Task: hold the output bearing of a robot's wrist in place and keep grinding dust out of it. Heights are from the wrist's front face.

- The face is 120 mm across, with four M4 threads in lugs of 7.5 mm radius, on a 129 mm circle at 45° to the bend axis.
- The bearing's split outer ring, 96 mm, stands 2.5 mm proud. It must be pressed with about 4 kN, set by a shim pack of 91 x 95.4 mm, nominally 0.5 mm thick.
- The turning flange is 85 mm across up to 8.5 mm, then 100 mm up to 14.5 mm.
- A shaft seal, 100 x 110 x 5, runs on the 100 mm part.
- A tool plate sweeps across at 15 mm.
- The joint's zero position has to be visible from outside. The flange has a 2 mm dot, 47 mm from its axis, which at zero stands on the bend axis, on the bend reducer's side.
- Quantity: 1,200 a year.

Between the wrist's face and the sweeping tool plate there are 15 mm. I make the cap 13.5 mm thick, which leaves 1.5 mm free. Plate of 6061 is milled from both sides; a casting would need nearly every face cut anyway.

The back has a 96.1 mm recess, 3 mm deep: 2.5 for the ring and 0.5 for the shims. The cap thus seats on the wrist's face, and the shims alone set the press on the ring. At just the height of their gap they would press nothing, so each pack is made up 0.05 to 0.07 mm thicker than the gap measured, and the screws draw the cap down over it. The lip that presses is 4.5 mm thick with a 91 mm bore, clear of the flange. Four kilonewtons are 1 kN for each M4 screw.

From the front a 110 mm bore takes the seal, with 5 mm of wall round it. The screws don't fit inside that wall, so four lugs of 7.5 mm radius carry them, with the heads counterbored. A 2 mm dot in the rim marks zero, in line with the flange's. The four lugs let the cap go on in four ways, so it must be fitted with its dot on the bend reducer's side. Paint protects the outside.

CAD program (build123d, mm):

```python
"""Wrist cap."""

import math
from collections import namedtuple
from build123d import *

Hub = namedtuple("Hub", "u v r")
Facing = namedtuple("Facing", "side level outline stock band", defaults=[4, None])
Boring = namedtuple("Boring", "side level centre d depth cored fit", defaults=[0, False])
Drilling = namedtuple("Drilling", "side level points d depth kind", defaults=["through"])  # through, blind, flat, reamed or sunk
Tapping = namedtuple("Tapping", "side level points d depth through", defaults=[False])
BackFacing = namedtuple("BackFacing", "side level centre d stock")  # a face that looks away from that side, reached through its bore


def polar(r, angle, u=0, v=0):
    return u + r * math.cos(math.radians(angle)), v + r * math.sin(math.radians(angle))


def circle(pcd, count, start=0, centre=(0, 0)):
    return [polar(pcd / 2, start + 360 * k / count, *centre) for k in range(count)]


LEAD = 0.5
CLAMP_GAP = 0.5  # nominal thickness of the shims between the cap's lip and the bearing's outer ring
PITCH = {3: 0.5, 4: 0.7, 5: 0.8, 6: 1, 8: 1.25, 10: 1.5, 12: 1.75, 16: 2}
CLEAR = {3: 3.4, 4: 4.5, 5: 5.5, 6: 6.6, 8: 9, 10: 11, 16: 18}
SINK = {3: 6.5, 4: 8, 5: 10, 6: 11, 8: 15, 10: 18, 16: 34}
HARD_WASHER = {6: (6.4, 12, 1.6), 8: (8.4, 16, 1.6)}  # ISO 7089; they spread 13 and 24 kN of preload to under 180 MPa on aluminium
CONE = 2.24  # ISO 10642 head, in diameters
FLANGE_SEAL = (100, 110, 5)
RA8008 = (80, 96, 8)
WRIST_R = 60
WRIST_LUGS, LUG_R = circle(129, 4, 45), 7.5
WRIST_FACE, CAP_T, CAP_SCREW_SEAT = 81.5, 13.5, 9
CAP_SHIM = (91, RA8008[1] - 0.6, CLAMP_GAP)
FLANGE_AT = 76
WAYS = {"X": Vector(1, 0, 0), "Y": Vector(0, 1, 0), "Z": Vector(0, 0, 1)}
PLANES = {"X": Plane.YZ, "Y": Plane.XZ, "Z": Plane.XY}


def way(side):
    return WAYS[side[-1]] * (-1 if side[0] == "-" else 1)


def point(side, level, u=0, v=0):
    return PLANES[side[-1]].from_local_coords((u, v, 0)) + WAYS[side[-1]] * level


def at(side, level, centre=(0, 0), turn=0):
    """A place whose z looks to that side."""
    return Location(Plane(point(side, level, *centre), x_dir=PLANES[side[-1]].x_dir, z_dir=way(side))) * Rot(0, 0, turn)


def tangent(a, b):
    """The straight from circle a to circle b, each (u, v, r), with r negative where the outline is hollow."""
    heading = math.atan2(b[1] - a[1], b[0] - a[0]) - math.asin((b[2] - a[2]) / math.dist(a[:2], b[:2]))
    return [(c[0] + c[2] * math.sin(heading), c[1] - c[2] * math.cos(heading)) for c in (a, b)], heading


def sketch(side, level, outline, inset=0):
    """The face inside an outline of straights and arcs."""
    if len(outline) == 1:
        return Face(Wire.make_circle(outline[0].r - inset, Plane(at("+" + side[-1], level, outline[0][:2]))))
    if sum(a[0] * b[1] - a[1] * b[0] for a, b in zip(outline, outline[1:] + outline[:1])) < 0:
        outline = outline[::-1]
    bare = [(n[0], n[1], n[2] if isinstance(n, Hub) else 0) for n in outline]
    headings = [tangent(a, b)[1] for a, b in zip(bare, bare[1:] + bare[:1])]
    arcs = []
    for k, node in enumerate(outline):
        turn = (headings[k] - headings[k - 1]) % math.tau
        u, v, r = node[0], node[1], node[2] - inset
        if not isinstance(node, Hub):
            turn -= math.tau * (turn > math.pi)
            r = 0 if not node[2] else max(r, 0.5) if turn > 0 else min(-node[2] - inset, -0.5)
            u, v = polar((r + inset) / math.cos(turn / 2), math.degrees(headings[k - 1] + turn / 2) + 90, u, v)
        arcs.append([point(side, level, *polar(r, math.degrees(headings[k - 1] + turn * f) - 90, u, v)) for f in (0, 0.5, 1)])
    edges = []
    for arc, following in zip(arcs, arcs[1:] + arcs[:1]):
        edges += [Edge.make_three_point_arc(*arc)] if (arc[0] - arc[2]).length > 1e-6 else []
        edges.append(Edge.make_line(arc[2], following[0]))
    return Face(Wire(edges))


def spun(axis, profile, centre=(0, 0)):
    """A body of revolution through corners (radius, level, fillet)."""
    return Solid.revolve(sketch("Y", 0, [(*p, 0)[:3] for p in profile]), 360, Axis.Z).transform_shape(Matrix(at("+" + axis, 0, centre).wrapped.Transformation()))


def tap_depths(cut):
    """How deep the tap and its drill go."""
    pitch = PITCH[cut.d]
    return (cut.depth + 2 * pitch + 0.2, cut.depth + 3.5 * pitch + 0.5) if cut.through else (cut.depth, cut.depth + 3 * pitch)


def cutters(cut):
    """The solids that one machined feature takes away."""
    if isinstance(cut, Facing):
        return [Solid.extrude(sketch(cut.side, cut.level, cut.outline), way(cut.side) * cut.stock)]
    r, tip = cut.d / 2, math.tan(math.radians(20))
    if isinstance(cut, BackFacing):
        line = [(r, 0), (r, -cut.stock), (0, -cut.stock)]
    elif isinstance(cut, Boring):
        line = ([(r + LEAD, 0), (r, -LEAD)] if cut.fit else [(r, 0)]) + [(r, -cut.depth), (0, -cut.depth)]
    elif isinstance(cut, Tapping):
        core, (tapped, drilled) = r - PITCH[cut.d] / 2, tap_depths(cut)
        line = [(r, 0), (r, -tapped)] + ([(0, -tapped)] if cut.through else [(core, -tapped), (core, -drilled), (0, -drilled - core * tip)])
    else:
        head = next((CONE * d / 2 for d in CLEAR if CLEAR[d] == cut.d), r)
        line = ([(head, 0), (r, r - head)] if cut.kind == "sunk" else [(r, 0)]) + [(r, -cut.depth)]
        line += [(r - 0.1, -cut.depth), (r - 0.1, -cut.depth - 1), (0, -cut.depth - 1 - r * tip)] if cut.kind == "reamed" else [(0, -cut.depth - r * tip * (cut.kind != "flat"))]
    tool = spun("Z", [(0, 0), *line])
    return [tool.moved(at(cut.side, cut.level, p)) for p in getattr(cut, "points", None) or [cut.centre]]


def machined(cuts):
    return [solid for cut in cuts for solid in cutters(cut)]


def sunk_holes(side, level, points, screw, seat, end, washers=False):
    """Counterbored screw holes from level, with the heads' seat and the far face at those levels."""
    sink = HARD_WASHER[screw][1] + 1 if washers else SINK[screw]
    return [Drilling(side, level, points, sink, abs(level - seat), "flat"), Drilling(side, seat, points, CLEAR[screw], abs(seat - end) + 0.5)]


def zero_mark(side, level, p):
    """One of two small holes that line up across a joint at its zero: they tell the motor's turn, and its encoder the rest."""
    return Drilling(side, level, [p], 2, 2.5, "blind")


WRIST_CAP_CUTS = [
    Boring("+Z", CAP_T, (0, 0), FLANGE_SEAL[1], FLANGE_SEAL[2], fit=True),
    Boring("+Z", CAP_T - FLANGE_SEAL[2], (0, 0), FLANGE_SEAL[0] + 2, 1),
    Boring("+Z", CAP_T - FLANGE_SEAL[2] - 1, (0, 0), CAP_SHIM[0], 8),
    *sunk_holes("+Z", CAP_T, WRIST_LUGS, 4, CAP_SCREW_SEAT, 0),
    zero_mark("+Z", CAP_T, (WRIST_R - 2.3, 0)),
    Boring("-Z", 0, (0, 0), RA8008[1] + 0.1, FLANGE_AT + RA8008[2] + CAP_SHIM[2] - WRIST_FACE, 90)]


def wrist_cap_face():
    with BuildSketch() as outline:
        Circle(WRIST_R)
        with Locations(*WRIST_LUGS):
            Circle(LUG_R)
        fillet([v for v in outline.vertices() if abs(math.hypot(v.X, v.Y) - WRIST_R) < 0.01 and abs(v.Y) > 1], 6)
    return outline.face()


face = wrist_cap_face()
thickness = CAP_T
cuts = WRIST_CAP_CUTS

with BuildPart() as part:
    extrude(face, thickness, dir=(0, 0, 1))
    if cuts:
        add(machined(cuts), mode=Mode.SUBTRACT)

result = part.part
```
